- Joins a pinion to a rotary table and carries the inner ring of the table's bearing.
- Datum: the bearing's lower face, z up.
- Bearing: 35 mm bore, 10 mm wide, inner ring 41 mm outside; a tight fit is wanted.
- Pinion: hexagon 13.04 mm across flats, its corners turned to 14.4 mm diameter, from z -1.8 to 7.3, with a 0.4 mm fillet at its foot; the tooth ends lie at z -1.8.
- Table: seats at z 7.5. Its six holes for M6 screws lie on a 22 mm circle, the first at -15 degrees. A 3 mm pin at radius 14.3, 15 degrees, sets its angle and stands 4 mm proud.
- Loads, singly: 296 N upward pull, 9.7 N m tilt, 6.2 N m torque.
- Enclosed and greased; 10,000 a year.

Six M6 threads, a pin and a hexagon have to share a 35 mm circle. The screws leave 1.5 mm of metal to the hexagon if a flat faces each one; a corner there would leave 0.5 mm. So I turn the hexagon to put flats at the screws. The pin falls between two screws.

With so little metal I use quenched and tempered 42CrMo4. The tilt loads the worst screw with 2 x 9700 / (6 x 11) = 294 N, which these threads take easily.

The part is 9.3 mm high. A 39 mm collar, 1.8 mm thick, fills the space above the teeth and holds the bearing's inner ring from below, without reaching past its 41 mm land. The journal is ground to 35.015 mm for a press fit, with an undercut where the wheel runs out. The hexagon is broached at 13 mm, and its mouth opens to 15.2 mm to clear the pinion's fillet.

The model, in CadQuery:

```python
"""Pinion flange. Here z = 0 is the collar's underside, 1.8 mm below the bearing's lower face.

TOP_BEARING_Z and FLANGE_Z are heights above the rotary table's base.
"""

import math
import cadquery as cq

EDGE = 0.3
LEAD = 0.5
DRILL_POINT = 140
TOP_BEARING, TOP_BEARING_Z = (35, 55, 10, 41), 38  # 6907, which locates the table both ways
FLANGE_D = TOP_BEARING[0] + 0.015
UNDERCUT_W, UNDERCUT_DEPTH = 1.1, 0.2  # where the grinding wheel runs out
FLANGE_Z, COLLAR_D, COLLAR_T = 45.5, 39, 1.8  # the face that the table is bolted to, and the collar under the upper bearing
FLANGE_H = FLANGE_Z - TOP_BEARING_Z + COLLAR_T
HEX_FLATS = 13
HEX_MOUTH = 15.2  # the flange's lead-in, which clears the fillet
DOWEL_D, DOWEL_L, DOWEL_R, DOWEL_ANGLE = 3, 8, 14.3, 15
DOWEL_TIGHT = DOWEL_D - 0.02
DOWEL_DRILL = 2.8
REAM_ROOM = 0.8
TABLE_SCREWS = 6
TABLE_SCREW = 6
TABLE_SCREW_R = 11
TABLE_SCREW_ANGLE = -15


def tan(degrees):
    return math.tan(math.radians(degrees))


def polar(r, degrees):
    return r * math.cos(math.radians(degrees)), r * math.sin(math.radians(degrees))


DOWEL_AT = polar(DOWEL_R, DOWEL_ANGLE)
HEXAGON_TURN = TABLE_SCREW_ANGLE + 30  # a flat faces each screw


def turned(profile):
    """The solid that a list of (radius, z) sweeps about z."""
    return cq.Workplane("XZ").polyline(profile).close().revolve(360, (0, 0, 0), (0, 1, 0))


def blind_hole(d, depth, drill, drill_depth, mouth):
    """A hole down from z = 0: countersunk to mouth, d wide to depth, and drilled on to a point."""
    sink, point = (mouth - d) / 2, drill / 2 / tan(DRILL_POINT / 2)
    return turned([
        (0, 0), (mouth / 2, 0), (d / 2, -sink), (d / 2, -depth),
        (drill / 2, -depth), (drill / 2, -drill_depth), (0, -drill_depth - point),
    ])


def dowel_hole(d, depth):
    return blind_hole(d, depth, DOWEL_DRILL, depth + REAM_ROOM, DOWEL_D + 2 * EDGE)


def flange_profile():
    """(radius, z) from the table's seat down: journal and collar."""
    journal = FLANGE_D / 2
    return [(journal - LEAD, FLANGE_H), (journal, FLANGE_H - LEAD), (journal, COLLAR_T), (COLLAR_D / 2, COLLAR_T), (COLLAR_D / 2, 0)]


def flange_hexagon():
    corner_r = HEX_FLATS / 2 / math.cos(math.radians(30))
    return [polar(corner_r, HEXAGON_TURN + k * 60) for k in range(6)]


undercut = (
    cq.Workplane("XY", origin=(0, 0, COLLAR_T))
    .circle(COLLAR_D / 2)
    .circle(TOP_BEARING[0] / 2 - UNDERCUT_DEPTH)
    .extrude(UNDERCUT_W)
)
hexagon = cq.Workplane("XY").polyline(flange_hexagon()).close().extrude(FLANGE_H)

pilot, pin_hole = HEX_FLATS / 2 - LEAD, dowel_hole(DOWEL_TIGHT, DOWEL_L / 2)
blank = turned(flange_profile() + [(HEX_MOUTH / 2, 0), (pilot, HEX_MOUTH / 2 - pilot), (pilot, FLANGE_H)])
flange = (
    blank
    .cut(undercut)
    .cut(hexagon)
    .faces(">Z").workplane(origin=(0, 0, 0))
    .polarArray(TABLE_SCREW_R, TABLE_SCREW_ANGLE, 360, TABLE_SCREWS)
    .cskHole(TABLE_SCREW, TABLE_SCREW + 2 * EDGE, 90)
    .cut(pin_hole.translate((*DOWEL_AT, FLANGE_H)))
)

result = flange
```
